This is the lower half of a drone's sliding battery case, which must lock itself in and release to a thumb. From the tail end (y = 0), centreline and underside (z = 0), the case is 87 x 27 mm and meets its upper half at z = 13. Two cells, together 24 x 58 x 20 mm, lie from y = 18.3 and z = 3 between two pads of soft foam, each 2.5 mm thick when free, and swell by 1.9 mm in all; their tabs, 5 mm wide, leave forward at x = ±6.5, at half the height of each cell. An upright board, 24.2 x 21.6 x 0.8 mm, stands at y = 80.3, with sockets of 11 x 5 mm at x = 4.6 and 7.5 x 2.6 mm at x = -6.8, both centred on z = 13. The upper half brings pegs, 1.4 mm thick and 2 mm long, at x = ±11.2, y = 9, and a finger pocket whose underside is at z = 7.8. In the aircraft's belly a sill faces forward at y = 1.55, its top at z = -0.15; the opening ahead of it is 17.4 mm wide as far as y = 4.3 and 10.4 mm wide on to y = 8.9, with a 10.4 mm slot through the sill to the tail. The belly's outside is at z = -2.2. A thumb pushes the tail with 40 N. Yearly: 50,000.

The case must guard soft cells and also contain a spring latch. ABS does both: it is tough, welds to its upper half, and bends far enough for a short tongue. Walls are 1.1 mm.

Cross walls stop the ends of the cells; the front one has windows for the tabs. Ribs form slots for the board, and both socket openings run out at the joint, so they need no side core. Posts with 1.6 mm holes take the pegs.

Behind the cells, a slot round three sides frees a tongue of the floor, 15 mm long, 16 mm wide and 1.2 mm thick at its root. Two barbs reach 1.1 mm below the sill's top, with ramps in front. Lifting the tip by 1.5 mm frees them. The root then strains by 1.5 x 1.2 x 1.5 / 15² = 1.2%, which ABS bears repeatedly, for 6 to 7 N. That holds only if the root's corners are round. Square ends to the slot would at least double the strain there, to over 2.4%, and start cracks, so each end has a radius of 0.5 mm, a full round.

A ribbed pad, 9 mm wide, hangs between the barbs for the thumb. Its rear rib is deeper and gives a lip to pull on.

CAD program (CadQuery, mm):

```python
"""Pack bottom. A tongue of the floor behind the cells is the latch: 6 N on its pad lift the two barbs over the belly's catch.
Drawn in its place in the aircraft: the tail end is at y = -60.3 and the underside at z = 15.2."""

import math
import cadquery as cq

WALL = 1.1
RIB = 1.0
ROUND = 0.5
TAIL = -60
PACK_L = 87
PACK_W = 27
PACK_H = 26
PACK_LOW = 15.2
PACK_TAIL = TAIL - 0.3
PACK_NOSE, PACK_SEAM = PACK_TAIL + PACK_L, PACK_LOW + PACK_H / 2
CELL_L = 58
CELL_H = 10
CELL_Y = -13
CELL_REAR, CELL_FRONT = CELL_Y - CELL_L / 2 - 0.2, CELL_Y + CELL_L / 2 + 0.2  # the walls that stop them
TAB_X, TAB_Z, TAB_W = 6.5, CELL_H / 2, 5
LATCH_ROOT = CELL_REAR - RIB - 0.2
LATCH_TIP = PACK_TAIL + 1.9
LATCH_HALF = 8
LATCH_THICK = 1.2
BARB = 1.1
THUMB_HALF, THUMB_PITCH, THUMB_LOW, THUMB_LIP = 4.5, 2.5, 11.4, 9.6  # the latch's ribbed pad, and the lip by which it is drawn back
GRIP_HALF, GRIP_FLOOR = 11.2, 24  # the finger pocket above it
SOCKET_X, SOCKET_W, SOCKET_H, USB_X, PACK_BOARD_Y = 4.6, 11, 5, -6.8, 20
THIN_BOARD = 0.8


def slope(degrees):
    return math.tan(math.radians(degrees))


def prism(w, length, x, y, z0, z1, draft):
    """A block centred on (x, y). The outline holds at z0 and leans in toward z1."""
    lean = 2 * slope(draft) * abs(z1 - z0)
    return (
        cq.Workplane("XY", origin=(x, y, z0))
        .rect(w, length)
        .workplane(offset=z1 - z0)
        .rect(w - lean, length - lean)
        .loft(ruled=True)
    )


def pin(x, y, d, z0, z1, draft):
    """A round boss or core pin: d across at z0, leaning in toward z1."""
    height = abs(z1 - z0)
    cone = cq.Solid.makeCone(
        d / 2, d / 2 - slope(draft) * height, height, cq.Vector(x, y, z0), cq.Vector(0, 0, math.copysign(1, z1 - z0))
    )
    return cq.Workplane(obj=cone)


GRIP_LOW = GRIP_FLOOR - RIB
PACK_PEGS = [(11.2, PACK_TAIL + 9), (-11.2, PACK_TAIL + 9)]
USB_W = 7.5
USB_H = 2.6


def pack_skin(inset):
    """The lower half of the case, moved inward by inset, with its underside's edge rounded."""
    radius = max(1.6, inset + ROUND + 0.3)
    high, floor = PACK_SEAM + inset, PACK_LOW + inset
    near = inset - slope(0.6) * inset
    far = near + slope(0.6) * (high - floor)

    def section(d):
        return cq.Sketch().rect(PACK_W - 2 * d, PACK_L - 2 * d).vertices().fillet(radius - d)

    return (
        cq.Workplane("XY", origin=(0, PACK_TAIL + PACK_L / 2, high))
        .placeSketch(section(near), section(far).moved(cq.Location((0, 0, floor - high))))
        .loft(ruled=True)
        .faces("<Z")
        .edges()
        .fillet(max(1.4 - inset, ROUND + 0.05))
    )


def pack_notches():
    """For the two sockets and for the finger pocket's floor."""
    notches = [
        prism(w + 0.2, 2.6, x, PACK_NOSE - 0.4, PACK_SEAM - (h / 2 + 0.1), PACK_SEAM + 1, -1)
        for x, w, h in ((SOCKET_X, SOCKET_W, SOCKET_H), (USB_X, USB_W, USB_H))
    ]
    notches.append(prism(2 * (GRIP_HALF + RIB + 0.1), 4, 0, PACK_TAIL, GRIP_LOW, PACK_SEAM + 1, -0.6))
    return notches


def pack_half():
    """A tray with slots for the board. A wall with two windows for the tabs stops the cells' whole ends, and keeps them off the board."""
    across, ahead = PACK_W / 2, PACK_BOARD_Y + THIN_BOARD + 0.2
    front_y, rear_y = CELL_FRONT + WALL / 2, CELL_REAR - WALL / 2

    front = prism(PACK_W, WALL, 0, front_y, PACK_SEAM - 0.1, PACK_LOW, -0.55)
    for x in (TAB_X, -TAB_X):
        window = prism(TAB_W + 1, 4, x, CELL_FRONT, PACK_SEAM - (TAB_Z + 0.6), PACK_SEAM + 1, -1)
        front = front.cut(window.faces("<Z").edges("|Y").fillet(ROUND))
    rear = prism(PACK_W, WALL, 0, rear_y, GRIP_LOW, PACK_LOW, -0.55)

    def wall_corner(edge):
        """Where a wall meets the case's sides and floor."""
        c = edge.Center()
        at_wall = min(abs(c.y - front_y), abs(c.y - rear_y)) < WALL
        return at_wall and c.z < PACK_SEAM and (abs(c.x) > across - WALL - 0.4 or c.z < PACK_LOW + WALL + 0.7)

    room = pack_skin(WALL).cut(front).cut(rear)
    room = room.edges().filter(wall_corner).fillet(ROUND)

    for sx in (1, -1):
        for y in (PACK_BOARD_Y - 0.2 - RIB / 2, ahead + RIB / 2):
            room = room.cut(prism(across - 11.2, RIB, sx * (across + 11.2) / 2, y, PACK_SEAM - 3.2, PACK_LOW, -0.55))
    for x, y in PACK_PEGS:
        room = room.cut(pin(x, y, 3.4, GRIP_LOW, PACK_LOW, -0.55))

    half = pack_skin(0).cut(room)
    for notch in pack_notches():
        half = half.cut(notch)
    return half


def latch_slot():
    """Round three sides of the tongue. Its ends are full rounds, as square ones would at least double the strain at the root."""
    outer = LATCH_HALF + 2 * ROUND + 0.02  # leaves a short straight between the two radii of an end
    return (
        cq.Workplane("XY", origin=(0, 0, PACK_LOW - 1))
        .moveTo(LATCH_HALF, LATCH_TIP)
        .lineTo(LATCH_HALF, LATCH_ROOT - ROUND)
        .tangentArcPoint((ROUND, ROUND))
        .lineTo(outer - ROUND, LATCH_ROOT)
        .tangentArcPoint((ROUND, -ROUND))
        .lineTo(outer, LATCH_TIP - 0.6)
        .lineTo(-outer, LATCH_TIP - 0.6)
        .lineTo(-outer, LATCH_ROOT - ROUND)
        .tangentArcPoint((ROUND, ROUND))
        .lineTo(-LATCH_HALF - ROUND, LATCH_ROOT)
        .tangentArcPoint((ROUND, -ROUND))
        .lineTo(-LATCH_HALF, LATCH_TIP)
        .close()
        .extrude(WALL + ROUND + 1.3)
    )


low = PACK_LOW - 0.15 - BARB
barb = [(LATCH_TIP, PACK_LOW + 0.5), (LATCH_TIP, low), (LATCH_TIP + 0.6, low), (LATCH_TIP + 3.4, PACK_LOW), (LATCH_TIP + 3.4, PACK_LOW + 0.5)]
taper = [(LATCH_TIP + 5, 0.5), (LATCH_TIP + 5, WALL - 0.02), (LATCH_ROOT, LATCH_THICK), (LATCH_ROOT + 0.6, LATCH_THICK), (LATCH_ROOT + 0.6, 0.5)]

# the slot trims the tapered root to the tongue and its round corners
root = (
    cq.Workplane("YZ", origin=(-LATCH_HALF - 0.7, 0, 0))
    .polyline([(y, PACK_LOW + z) for y, z in taper])
    .close()
    .extrude(2 * (LATCH_HALF + 0.7))
)
bottom = pack_half().union(root).cut(latch_slot())
for x, y in PACK_PEGS:
    bottom = bottom.cut(pin(x, y, 1.6, GRIP_LOW + 1, GRIP_LOW - 2.8, 0.55))

for x in (THUMB_HALF + 1, -LATCH_HALF):
    bottom = bottom.union(
        cq.Workplane("YZ", origin=(x, 0, 0)).polyline(barb).close().extrude(LATCH_HALF - THUMB_HALF - 1)
    )
for k in range(3):
    bottom = bottom.union(
        prism(2 * THUMB_HALF, 1.3, 0, LATCH_TIP + 0.7 + k * THUMB_PITCH, PACK_LOW + 0.5, THUMB_LOW if k else THUMB_LIP, 1)
    )
bottom = bottom.union(
    prism(1.2, 2 * THUMB_PITCH, 0, LATCH_TIP + 0.7 + THUMB_PITCH, PACK_LOW + 0.5, THUMB_LOW + 0.6, 1)
)

result = bottom
```
